Design the plate that closes the rear of a servo motor's frame, carries the rear bearing and locates the encoder. The datum is the frame's rear face on the axis; x right, y up, seen from the shaft end.

Forward of it:
- frame bore 35 mm, with an O-ring at the mouth
- winding from 1.6 mm on, with a 19.8 mm bore; outside 31.2 mm diameter, from 2.4 mm on
- bearing 6 × 15 × 5, from 0 to 5 mm; it must slide
- rotor from 7 mm on

Behind the bearing goes a wave spring, 14.6 mm outside and 11.4 mm inside, giving 20 N at about 1.2 mm. The 6 mm shaft runs on through and carries the encoder's 9 mm hub, which starts 4.8 mm behind the datum.

The frame has M2 threads at ±(17.4, 10) and ±(−10, 17.4), and a 2.5 mm dowel hole at (−10.3, −17.6). Two M2 cap screws pass at ±(−17.8, 10.4). The encoder base seats 3 mm behind the datum, with an 11 mm bore 1.5 mm deep, M2 screws at 120° and 300° and a 2.5 mm dowel at 60°, all at 12 mm radius. The cap seats on the same face, and its O-ring needs it flat and unbroken from 33.4 to 35.3 mm diameter. Keep all four corners open for screw heads on a 46 mm circle.

The bearing load is 52 N across. Yearly need: 12,000.

The encoder's disc rides on this bearing, so its seat decides the part. I die-cast the bracket in A380 and turn the seat to 15 H6. The bearing can still slide, with little play.

The seat runs 1 mm deeper than the bearing to make the spring's room; the bearing's own play and width add the rest. A 10.6 mm relief in its floor stays inside the spring's 11.4 mm bore, so the spring keeps its whole seat. The shaft passes through 6.6 mm with 0.3 mm to spare all round.

The bearing boss is 18.8 mm across at its end, which fits inside the winding's 19.8 mm bore and leaves a 1.9 mm wall.

A 34.97 mm spigot, 2.2 mm long, centres the bracket in the frame. A 10.97 mm pilot on the back, 1.2 mm high, centres the encoder base. The frame screws are countersunk, so the 3 mm plate stays flat behind. All four corners are cut back for the screw heads.

The model, in FreeCAD:

```python
"""Rear bracket."""

import FreeCAD as App
import Part
from FreeCAD import Vector
from math import cos, radians, sin, sqrt, tan

Z_BRACKET = -38
Z_CAP = -41
Z_REAR_BEARING = -33
SIDE = 40
RELIEF_AT, RELIEF_R, RELIEF_EDGE_R = 12.5, 4, 0.8  # clears the 7 mm head of an ISO 4762 M4 in each mounting hole
LEAD_IN = 0.3
STOCK = 0.4
DRAFT = 1.5
CORE_DRAFT = 3
M2 = 2
M2_CLEAR = 2.4
M2_SINK = 4.5
END_SCREW_X, END_SCREW_Y = 17.4, 10
DOWEL_SEAT = 2.48
BRACKET_DOWEL = (-10.3, -17.6)
SPIGOT_H, SPIGOT_WALL, SPIGOT_PLAY = 2.2, 1.5, 0.03
REAR_BORE = 35
PLATE = Z_BRACKET - Z_CAP
REAR_BEARING = (6, 15, 5)  # 696: bore, outside, width
REAR_SEAT_D = REAR_BEARING[1] + 0.005  # the middle of H6
REAR_BOSS_D = 18.8
SPRING_ROOM = 1
RELIEF_D, RELIEF_DEPTH, SHAFT_PASS = 10.6, 0.4, 6.6
BASE_PILOT_D, BASE_PILOT_H = 11, 1.2
INNER_SCREW_R, BASE_SCREW_ANGLES, BASE_DOWEL_ANGLE = 12, (120, 300), 60
CAP_SCREW_X, CAP_SCREW_Y, CAP_HOLE = 17.8, 10.4, 2.2
HALF = SIDE / 2


def polar(radius, angle):
    return radius * cos(radians(angle)), radius * sin(radians(angle))


def lean(height, angle):
    """What a wall of this height moves sideways at this draft."""
    return height * tan(radians(angle))


CAP_SCREWS = [(-CAP_SCREW_X, CAP_SCREW_Y), (CAP_SCREW_X, -CAP_SCREW_Y)]
BRACKET_SCREWS = [(END_SCREW_X, END_SCREW_Y), (-END_SCREW_Y, END_SCREW_X), (-END_SCREW_X, -END_SCREW_Y), (END_SCREW_Y, -END_SCREW_X)]
BASE_SCREWS = [polar(INNER_SCREW_R, a) for a in BASE_SCREW_ANGLES]
BASE_DOWEL = polar(INNER_SCREW_R, BASE_DOWEL_ANGLE)


def body_outline(z):
    """The square of the body with a relief at each corner, as the draft leaves it at this height."""
    inset = lean(STOCK - z, DRAFT)
    half, at = HALF - inset, RELIEF_AT - inset
    r, edge_r = RELIEF_R + inset, RELIEF_EDGE_R - inset
    bulge, hollow = edge_r / sqrt(2), r - r / sqrt(2)
    quarter = [
        (half, edge_r - at), (half, at - edge_r),
        (half - edge_r + bulge, at - edge_r + bulge), (half - edge_r, at),
        (at + r, at), (at + hollow, at + hollow), (at, at + r),
        (at, half - edge_r), (at - edge_r + bulge, half - edge_r + bulge), (at - edge_r, half)]
    edges = []
    for _ in range(4):
        p = [Vector(x, y, z) for x, y in quarter]
        edges += [
            Part.LineSegment(p[0], p[1]).toShape(),
            Part.Arc(p[1], p[2], p[3]).toShape(),
            Part.LineSegment(p[3], p[4]).toShape(),
            Part.Arc(p[4], p[5], p[6]).toShape(),
            Part.LineSegment(p[6], p[7]).toShape(),
            Part.Arc(p[7], p[8], p[9]).toShape()]
        quarter = [(-y, x) for x, y in quarter]
    return Part.Wire(edges)


def revolved(*points):
    """A closed outline of (radius, z) points, revolved about Z."""
    outline = [Vector(r, 0, z) for r, z in points]
    section = Part.Face(Part.makePolygon(outline + outline[:1]))
    return section.revolve(Vector(0, 0, 0), Vector(0, 0, 1), 360)


def bracket_faces():
    """(radius, z) of the turned faces, each run from its open end inward."""
    c, spigot_r, seat_r, pilot_r = LEAD_IN, (REAR_BORE - SPIGOT_PLAY) / 2, REAR_SEAT_D / 2, (BASE_PILOT_D - SPIGOT_PLAY) / 2
    boss_h, pilot_end, relief = Z_REAR_BEARING - Z_BRACKET, -PLATE - BASE_PILOT_H, -SPRING_ROOM - RELIEF_DEPTH
    return {
        "spigot": [(spigot_r - c, SPIGOT_H), (spigot_r, SPIGOT_H - c), (spigot_r, 0)],
        "bearing seat": [(seat_r + c, boss_h), (seat_r, boss_h - c), (seat_r, -SPRING_ROOM), (RELIEF_D / 2, -SPRING_ROOM), (RELIEF_D / 2, relief), (SHAFT_PASS / 2, relief)],
        "pilot": [(pilot_r - c, pilot_end), (pilot_r, pilot_end + c), (pilot_r, -PLATE)]}


def hole(diameter, position):
    """A cylinder through the plate."""
    return Part.makeCylinder(diameter / 2, PLATE, Vector(*position, -PLATE))


faces = bracket_faces()
inner_r, boss_r = REAR_BORE / 2 - SPIGOT_WALL, REAR_BOSS_D / 2
boss_h, pilot_end = Z_REAR_BEARING - Z_BRACKET, -PLATE - BASE_PILOT_H

plate = Part.makeLoft([body_outline(-PLATE), body_outline(0)], True, True)
spigot = revolved(
    (inner_r - lean(SPIGOT_H + STOCK, 2 * CORE_DRAFT), 0), (inner_r - lean(STOCK, 2 * CORE_DRAFT), SPIGOT_H), *faces["spigot"])
boss = Part.makeCone(boss_r + lean(boss_h + STOCK, CORE_DRAFT), boss_r + lean(STOCK, CORE_DRAFT), boss_h)
pilot = revolved((0, pilot_end), *faces["pilot"], (0, -PLATE))
bore = revolved((0, boss_h), *faces["bearing seat"], (SHAFT_PASS / 2, pilot_end), (0, pilot_end))
bracket = plate.multiFuse([spigot, boss, pilot]).removeSplitter().cut(bore)

for p in BRACKET_SCREWS:
    sink = Part.makeCone(M2_SINK / 2, M2_CLEAR / 2, (M2_SINK - M2_CLEAR) / 2, Vector(*p, -PLATE))
    bracket = bracket.cut(hole(M2_CLEAR, p)).cut(sink)
for p in CAP_SCREWS:
    bracket = bracket.cut(hole(CAP_HOLE, p))
for p in BASE_SCREWS:
    bracket = bracket.cut(hole(M2, p))
for p in (BASE_DOWEL, BRACKET_DOWEL):
    bracket = bracket.cut(hole(DOWEL_SEAT, p))

result = bracket
Part.show(result)
```
